This piston works the lock of a robot tool changer (300 a year), in a 74 mm cylinder that runs from 8.9 to 33.75 mm behind the tool face, its ends relieved to 74.8 mm down to 13.2 mm and from 29.9 mm, so that the seal goes in from the rear without touching the sensor hole there, with 4.1 to 6.9 bar on either side and a stroke of 14 mm. Its stem passes forward through a 20.2 mm hole with an O-ring and carries a cam whose seat is 3.5 mm behind the tool face when unlocked. Two inductive sensors look in from the side, 12 and 31.5 mm behind the tool face and 0.38 mm from the piston, with an assured range of 0.8 mm on steel and about 0.3 mm on aluminium: the rear one must go off after 0.8 mm of stroke and the front one come on at 10.9 mm, and the seal may not cross their 3.1 mm holes.

At a gap of 0.38 mm the sensors see steel but not aluminium, so the piston is C45, turned and nickel plated against damp air.

The switching points fix its length. At rest the rear edge is 31.5 + 0.8 = 32.3 mm behind the tool face and the front edge 12 + 10.9 = 22.9 mm, which makes 9.4 mm. The seal's groove is centred 3.5 mm from the rear, so the ring travels from 28.8 to 14.8 mm and stays between the two holes.

A 66 mm cup in the rear leaves a 4 mm web and saves about 145 g. The rim is 73.85 mm, 0.15 mm under the bore. The 19.94 mm stem is one piece with the piston and has an M6 thread in its end for the cam's screw; a taper leads it through the O-ring. Two 5 mm holes in the cup's floor take a pin spanner, which holds the piston while that screw is tightened.

The model, in build123d:

```python
"""Piston, built with z forward from its rear edge. FLOOR_TOP, FLOOR_BOTTOM, CAM_Z, SENSOR_Z and PISTON_Z, the rear edge's place at rest, count from the tool face."""

from math import cos, radians, sin, tan
from build123d import *

PITCH = {2.5: 0.45, 3: 0.5, 4: 0.7, 5: 0.8, 6: 1.0, 8: 1.25, 10: 1.5}
POINT = 0.5 / tan(radians(59))  # a drill's point, for each mm of its diameter
RUN_OUT = 2  # pitches drilled past a thread
BORE_LEAD_ANGLE = 25
FLOOR_TOP = -6.7
FLOOR_BOTTOM = -8.9
STROKE = 14
CAM_Z = FLOOR_TOP
CAM_RECESS = 3.2
SENSOR_Z = (-12, -31.5)
UNLOCKED_TO = 0.8  # of stroke; "locked" is on from 10.9
PISTON_D, PISTON_CHAMFER, PISTON_CUP_D, PISTON_WEB, PISTON_ROOT_R = 73.85, 0.3, 66, 4, 0.8
PISTON_Z = SENSOR_Z[1] - UNLOCKED_TO
PISTON_T = FLOOR_BOTTOM - STROKE - PISTON_Z
PISTON_CUP = PISTON_T - PISTON_WEB
STEM_D = 19.94
STEM_LEAD = 1
STEM_THREAD_DEPTH = 15
STEM_TOP = CAM_Z + CAM_RECESS - PISTON_Z
SPANNER_D, SPANNER_R, SPANNER_DEPTH = 5, 22, 2.5
PISTON_GROOVE_D = 70.65
PISTON_GROOVE_W = 2.65
PISTON_GROOVE_Z = 3.5
DOWN = (Align.CENTER, Align.CENTER, Align.MAX)


def polar(r, angle, z=0):
    return (r * cos(radians(angle)), r * sin(radians(angle)), z)


def from_rear(r, angle, z):
    return Pos(polar(r, angle, z)) * Rot(180, 0, 0)


def half_section(points, rounds=()):
    """A section to revolve about Z, from (radius, z) corners; rounds pairs corners with fillet radii."""
    with BuildSketch() as section:
        with BuildLine():
            Polyline(*points, close=True)
        make_face()
        for corner, radius in rounds:
            fillet(section.vertices().sort_by_distance((*corner, 0))[0], radius)
    return Plane.XZ * section.sketch


def flat_hole(d, depth):
    Cylinder(d / 2, depth, align=DOWN, mode=Mode.SUBTRACT)


def drilled_hole(d, depth):
    flat_hole(d, depth)
    with Locations((0, 0, -depth)):
        Cone(0, d / 2, POINT * d, align=DOWN, mode=Mode.SUBTRACT)


def tap_drill(d):
    return round(d - PITCH[d], 2 if d < 3 else 1)


def tapped_hole(d, depth):
    drilled_hole(tap_drill(d), depth + RUN_OUT * PITCH[d])
    flat_hole(d, depth)


r, stem, root, cup, c = PISTON_D / 2, STEM_D / 2, PISTON_GROOVE_D / 2, PISTON_CUP_D / 2, PISTON_CHAMFER
back, front = PISTON_GROOVE_Z - PISTON_GROOVE_W / 2, PISTON_GROOVE_Z + PISTON_GROOVE_W / 2
section = half_section([
    (0, PISTON_CUP), (cup, PISTON_CUP), (cup, c), (cup + c, 0), (r - c, 0), (r, c), (r, back), (root, back), (root, front), (r, front),
    (r, PISTON_T - c), (r - c, PISTON_T), (stem, PISTON_T), (stem, STEM_TOP - STEM_LEAD),
    (stem - STEM_LEAD * tan(radians(BORE_LEAD_ANGLE)), STEM_TOP), (0, STEM_TOP),
], [((stem, PISTON_T), PISTON_ROOT_R), ((cup, PISTON_CUP), PISTON_ROOT_R)])
with BuildPart() as piston:
    revolve(section, Axis.Z)
    with Locations((0, 0, STEM_TOP)):
        tapped_hole(6, STEM_THREAD_DEPTH)
    with Locations(from_rear(SPANNER_R, 0, PISTON_CUP), from_rear(SPANNER_R, 180, PISTON_CUP)):
        flat_hole(SPANNER_D, SPANNER_DEPTH)

result = piston.part
```
